- Holds 15 mL of sample, levels visible, between two filter plates in a spinning tube. Fingers lift it out.
- Heights from the tube's tip. Tube rim: 112.7 mm, 28.2 outside, bore 25.5 with a 0.3 x 0.5 lead-in, narrowing 0.5° a side.
- A foam seal presses at 116.7; 28.5 mm thread crests pass over.
- Membrane faces: 2.0 mm from the axis at 53.7, leaning out 4°. Active field 15.4 x 22.2, corners R1.5, lower ones cut at 45° to a 2 mm foot at 53.7.
- PC plates: 45.2 to 79.5 high. Pads reach 1.2 beyond the field and, with membrane, 1.4 inward from their seats.
- Keep at most 0.35 mL below the field, reachable by a pipette tip 7 mm wide 33 mm up.
- Air returns from tube to sample, with 12 mL tilted 25 to 45° and a membrane facing up.
- 1,100 N down, 1.4 MPa at the floor; ethanol, 0 to 40 °C.
- 500,000 yearly.

Clear PC shows the level, carries the pressure and can be welded to the plates. One moulding forms cup, V and pocket, so the concentrate sits in a seamless end.

The V's walls are 1.4 mm, which brings the membranes flush inside. Each window is 0.1 mm larger than the pad all round. Below, the pocket is 12.5 mm across and 7.2 mm deep under the field, and keeps 0.29 mL. The V is 7.6 mm wide at 33 mm above the floor, so the tip fits.

The cup's wall is 1.3 mm. Its 28.2 mm flange has a cone that matches the rim's lead-in; together they bear 1,100 N at 9.7 MPa. Two notches, 1 mm deep, give fingers a hold.

Air passes a 1 mm hole at the flange's back, then a groove half round its top to a mouth at the front. With a membrane facing up, both ends lie at the sides, where 12 mL spinning at 25° stands about 11 mm below the mouth. With the front facing up, the liquid would cover the mouth and hold the air back.

The part in CadQuery (millimetres):

```python
"""Insert body."""

from math import asin, degrees, radians, tan
import cadquery as cq

LENGTH = 118.8
DRAFT = 0.5
SLOPE = tan(radians(DRAFT))
CHAMFER = 0.2
LEAD_H, LEAD_W = 0.5, 0.3  # lead-in of mouths and neck
ROOF = 1.4
ROOF_Z = LENGTH - ROOF
LINER_T = 1
LINER_SQUEEZE = 0.3  # drawn free; it seals on the flange, or on the tube's rim once the insert is out
TOP_Z = ROOF_Z - LINER_T + LINER_SQUEEZE
BARREL_TOP_D = 28.2
FLANGE_H = 4
BORE_D = 25.5
RIM_Z = TOP_Z - FLANGE_H
INSERT_H, FLANGE_D, PLAY = 71.5, BARREL_TOP_D, 0.2  # the flange passes the crests of the cap's thread
FOOT_Z = TOP_Z - INSERT_H
NOTCH_H, NOTCH_DEPTH, NOTCH_LIP, NOTCH_R = 1.3, 1, 1.5, 17  # two finger notches under the flange's top edge
VENT_D, VENT_W, VENT_DEPTH = 1, 1.5, 0.7  # a hole through the flange at the back, and a mouth over the scale
VENT_GROOVE_W, VENT_GROOVE_DRAFT = 0.8, 10
CUP_WALL = 1.3
SHOULDER_Z, FUNNEL_Z, FUNNEL_ANGLE = 80.3, 82.8, 9
SHOULDER_ROUND = 1.5  # where the V hangs from the cup
LEAN, FOOT_GAP, V_WALL = 4, 2.8, 1.4
V_WIDTH, V_ROUND = 20, 1.2
FLOOR_Z, FLOOR_RISE, POCKET_W, POCKET_ROUND = 46.5, 0.3, 12.5, 1.5  # lowest in the middle
FLARE_H, FLARE_ROUND = 3, 4  # from the pocket out to the V's width
DEAD_STOP_Z = 53.7  # the drains end here: 0.3 mL stays in a swinging bucket, 0.15 mL at 35 degrees
HOLLOW_D, HOLLOW_H = 3, 7.5  # cores out the foot on either side of the pocket
FIELD_W, FIELD_H, FIELD_FOOT, FIELD_CORNER = 15.4, 22.2, 2, 1.5  # 5.9 cm2 active in all
WINDOW_OUT = 1.3
TICK_DEPTH = 0.2
MIDDLE = [(-2.5, 2.5)]
WIDE_PAIR, UNEVEN_PAIR, NARROW_PAIR = [(-4.2, -1.8), (1.8, 4.2)], [(-2.5, -1.2), (1.8, 4.2)], [(-3.1, -1.2), (1.2, 3.1)]
CUP_SCALE = {5: (85.9, WIDE_PAIR), 7.5: (92.4, MIDDLE), 10: (98.8, UNEVEN_PAIR),
             12: (104, MIDDLE), 15: (111.5, WIDE_PAIR)}  # the fill lines; the upper one lies under the cap
V_SCALE = {ml: (z, NARROW_PAIR) for ml, z in {0.2: 51.8, 0.5: 56.8, 1: 62.1, 2: 70.8, 3: 78}.items()}


def bore_r(z):
    return BORE_D / 2 - (RIM_Z - LEAD_H - z) * SLOPE


def insert_r(z):
    return bore_r(z) - PLAY


def wall_x(z):
    """Half the gap between the V's walls."""
    return FOOT_GAP / 2 + (z - FOOT_Z) * tan(radians(LEAN))


def wall_plane(out=0):
    """The inside of the right wall at the dead stop, moved out along X: x across, y upward, z into the wall."""
    return cq.Plane(origin=(wall_x(DEAD_STOP_Z) + out, 0, DEAD_STOP_Z), xDir=(0, 1, 0),
                    normal=(1, 0, -tan(radians(LEAN))))


def field(plane, out):
    """The outline of a membrane's active field, moved outward all round."""
    knee = (FIELD_W - FIELD_FOOT) / 2
    points = [(-FIELD_FOOT / 2, 0), (FIELD_FOOT / 2, 0), (FIELD_W / 2, knee), (FIELD_W / 2, FIELD_H),
              (-FIELD_W / 2, FIELD_H), (-FIELD_W / 2, knee)]
    outline = cq.Wire.makePolygon([cq.Vector(x, y, 0) for x, y in points], close=True)
    outline = outline.fillet2D(FIELD_CORNER, outline.Vertices())
    return outline.offset2D(out)[0].moved(plane.location)


def ticks(marks, radius_at):
    """The V-grooves of one scale, on the front."""
    grooves = []
    for z, dashes in marks.values():
        r = radius_at(z)
        for dash in dashes:
            start, end = (degrees(asin(x / r)) for x in dash)
            groove = (
                cq.Workplane("XZ")
                .moveTo(r + TICK_DEPTH, z)
                .polygon(4, 4 * TICK_DEPTH)
                .revolve(end - start, (0, 0, 0), (0, 1, 0))
                .rotate((0, 0, 0), (0, 0, 1), start - 90)
            )
            grooves.append(groove.val())
    return cq.Compound.makeCompound(grooves)


def chamber():
    """The wedge between the membranes, with the pocket at its foot."""
    flare_z, top_z = DEAD_STOP_Z + FLARE_H, FUNNEL_Z + V_ROUND
    reach = wall_x(TOP_Z)
    half = [(0, FLOOR_Z), (POCKET_W / 2 - (DEAD_STOP_Z - FLOOR_Z) * SLOPE, FLOOR_Z + FLOOR_RISE),
            (POCKET_W / 2, DEAD_STOP_Z), (V_WIDTH / 2, flare_z),
            (V_WIDTH / 2 + (top_z - flare_z) * SLOPE, top_z)]
    outline = (
        cq.Workplane("YZ", origin=(-reach, 0, 0))
        .polyline(half + [(-y, z) for y, z in reversed(half[1:])])
        .close()
        .extrude(2 * reach)
    )
    outline = (
        outline.edges("|X")
        .edges(cq.selectors.BoxSelector((-reach, -V_WIDTH, DEAD_STOP_Z - 0.1), (reach, V_WIDTH, flare_z + 0.1)))
        .fillet(FLARE_ROUND)
    )
    outline = (
        outline.edges("|X")
        .edges(cq.selectors.BoxSelector((-reach, -V_WIDTH, FLOOR_Z + FLOOR_RISE / 2),
                                        (reach, V_WIDTH, FLOOR_Z + 2 * FLOOR_RISE)))
        .fillet(POCKET_ROUND)
    )
    wedge = (
        cq.Workplane("XZ", origin=(0, V_WIDTH, 0))
        .polyline([(-wall_x(FOOT_Z), FOOT_Z), (wall_x(FOOT_Z), FOOT_Z), (reach, TOP_Z), (-reach, TOP_Z)])
        .close()
        .extrude(2 * V_WIDTH)
    )
    return (
        outline.intersect(wedge)
        .edges()
        .filter(lambda e: e.Center().z < SHOULDER_Z and abs(e.Center().x) > V_ROUND)
        .fillet(V_ROUND)
    )


def reservoir():
    """The cup and its funnel, the V under it, and the vent that leads through the flange and half round its top."""
    r, mouth_r = insert_r(FUNNEL_Z) - CUP_WALL, insert_r(TOP_Z) - CUP_WALL
    vent_r = insert_r(RIM_Z)
    cup = (
        cq.Workplane("XZ")
        .polyline([(0, FUNNEL_Z - r * tan(radians(FUNNEL_ANGLE))), (r, FUNNEL_Z), (mouth_r, TOP_Z - LEAD_H),
                   (mouth_r + LEAD_W, TOP_Z), (0, TOP_Z)])
        .close()
        .revolve(360, (0, 0, 0), (0, 1, 0))
        .edges(cq.selectors.NearestToPointSelector((0, 0, FUNNEL_Z)))
        .fillet(V_ROUND)
    )
    vent = (
        cq.Workplane("XY", origin=(0, vent_r, RIM_Z))
        .circle(VENT_D / 2)
        .extrude(FLANGE_H, taper=-DRAFT)
    )
    groove_foot_w = VENT_GROOVE_W - 2 * VENT_DEPTH * tan(radians(VENT_GROOVE_DRAFT))
    groove = (
        cq.Workplane("YZ")
        .polyline([(-vent_r - VENT_GROOVE_W / 2, TOP_Z), (-vent_r - groove_foot_w / 2, TOP_Z - VENT_DEPTH),
                   (-vent_r + groove_foot_w / 2, TOP_Z - VENT_DEPTH), (-vent_r + VENT_GROOVE_W / 2, TOP_Z)])
        .close()
        .revolve(180, (0, 0, 0), (0, 1, 0))
    )
    mouth = (
        cq.Workplane("XY", origin=(0, -vent_r, TOP_Z - VENT_DEPTH))
        .box(VENT_W, 2 * CUP_WALL, VENT_DEPTH, centered=(True, False, False))
    )
    return cup.union(chamber()).union(vent).union(groove).union(mouth)


def side_room():
    """The room for the right plate under the cup: its seat, the round into the shoulder, and the window."""
    shoulder_x = wall_x(SHOULDER_Z) + V_WALL
    seat = (
        cq.Workplane("XZ", origin=(0, FLANGE_D / 2, 0))
        .polyline([(wall_x(FOOT_Z) + V_WALL, FOOT_Z), (FLANGE_D, FOOT_Z),
                   (FLANGE_D, SHOULDER_Z + FLANGE_D * SLOPE), (shoulder_x, SHOULDER_Z)])
        .close()
        .extrude(FLANGE_D)
        .edges(cq.selectors.NearestToPointSelector((shoulder_x, 0, SHOULDER_Z)))
        .fillet(SHOULDER_ROUND)
    )
    window = cq.Solid.extrudeLinear(field(wall_plane(), WINDOW_OUT), [], cq.Vector(V_WALL, 0, 0))
    window_chamfer = cq.Solid.makeLoft(
        [field(wall_plane(V_WALL - CHAMFER), WINDOW_OUT), field(wall_plane(V_WALL), WINDOW_OUT + CHAMFER)], True
    )
    return seat.union(window).union(window_chamfer)


def foot_hollows():
    y = (POCKET_W / 2 + insert_r(FOOT_Z)) / 2
    return (
        cq.Workplane("XY", origin=(0, 0, FOOT_Z))
        .pushPoints([(0, -y), (0, y)])
        .circle(HOLLOW_D / 2)
        .extrude(HOLLOW_H, taper=DRAFT)
    )


def finger_notch():
    """A ramp into the right of the flange, deepest under its top edge."""
    z = TOP_Z - NOTCH_LIP
    return (
        cq.Workplane("XZ")
        .polyline([(NOTCH_R, z), (NOTCH_R + 2 * NOTCH_DEPTH, z - 2 * NOTCH_H), (NOTCH_R + 2 * NOTCH_DEPTH, z)])
        .close()
        .revolve(360, (0, 0, 0), (0, 1, 0))
        .translate((FLANGE_D / 2 - NOTCH_DEPTH - NOTCH_R, 0, 0))
    )


seat_z = RIM_Z - LEAD_H * (LEAD_W + PLAY) / LEAD_W
body = (
    cq.Workplane("XZ")
    .polyline([(0, FOOT_Z), (insert_r(FOOT_Z), FOOT_Z), (BORE_D / 2 - PLAY, seat_z), (BORE_D / 2 + LEAD_W, RIM_Z),
               (FLANGE_D / 2, RIM_Z), (FLANGE_D / 2, TOP_Z - CHAMFER), (FLANGE_D / 2 - CHAMFER, TOP_Z),
               (0, TOP_Z)])
    .close()
    .revolve(360, (0, 0, 0), (0, 1, 0))
)
vent_way = (  # the vent's way past the seat's cone
    cq.Workplane("XY", origin=(0, insert_r(RIM_Z) - VENT_D / 2, RIM_Z - 2 * VENT_D))
    .box(VENT_W, 2 * VENT_D, 2 * VENT_D, centered=(True, False, False))
)
body = body.cut(vent_way).cut(reservoir()).cut(foot_hollows()).cut(ticks(CUP_SCALE | V_SCALE, insert_r))
right_side = [side_room(), finger_notch()]
for angle in (0, 180):
    for room in right_side:
        body = body.cut(room.rotate((0, 0, 0), (0, 0, 1), angle))

result = body
```
